Thirteen round steel wafer frames, 400 mm across and 1.5 mm thick, are pushed into a cassette until their rims meet a stop on each side wall, which sets their depth without scraping them. Take as datum the stop's seat on the wall, midway between two M3 screws that stand 132 mm apart in height and reach 7.5 mm past the seat: the frames' centres then lie 191.5 mm inward and 100.5 mm toward the front, and their undersides run from 59.8 mm below to 60.2 mm above. The seat is a groove 12.2 mm wide. With the cassette tipped on its back, the frames press each stop with 58 N; it works at 15 to 60 °C, is wiped with water, and 1,200 are made a year.

Steel rims will rub here on every return, so the stop is black acetal, which is softer than the rim and sheds no metal. A milled strip suits a part with one plain section.

It is 12 mm wide, to fit the groove with 0.1 mm a side, and 16 mm deep. Its inner edges have a 2 mm radius. The centre of the front one lies 177.5 mm across and 96.5 mm back from the frame's centre, or 202 mm away, so the rounded edge meets the 200 mm rim just as the frame reaches its place.

The strip is 140 mm high and runs past the highest and lowest frames by 8 mm or more. One piece thus sets the depth of all thirteen. The M3 threads in its back are 9 mm deep, three diameters, because acetal threads are weak, and the drilled holes end 4 mm short of the inner face.

The part in CadQuery (millimetres):

```python
"""Frame stop. Its back lies on x = 0; the frames meet a rounded edge."""

import cadquery as cq

TAP_DRILL = {2.5: 2.05, 3: 2.5, 4: 3.3, 5: 4.2}
RUN_OUT = 3  # tap drill beyond the thread
STOP_W, STOP_D, STOP_H, STOP_R = 12, 16, 140, 2  # section
STOP_SCREWS = 132
STOP_THREAD = 9


def pair(middle, apart):
    return middle - apart / 2, middle + apart / 2


def tapped_holes(body, points, d, depth):
    """Tapped holes at points on the body's workplane."""
    body = body.pushPoints(points).hole(d, depth)
    return body.pushPoints(points).hole(TAP_DRILL[d], depth + RUN_OUT)


stop = (
    cq.Workplane("XY")
    .box(STOP_D, STOP_W, STOP_H, centered=(False, True, True))
    .edges("|Z and >X")
    .fillet(STOP_R)
    .copyWorkplane(cq.Workplane("ZY"))
)
stop = tapped_holes(stop, [(z, 0) for z in pair(0, STOP_SCREWS)], 3, STOP_THREAD)

result = stop
```
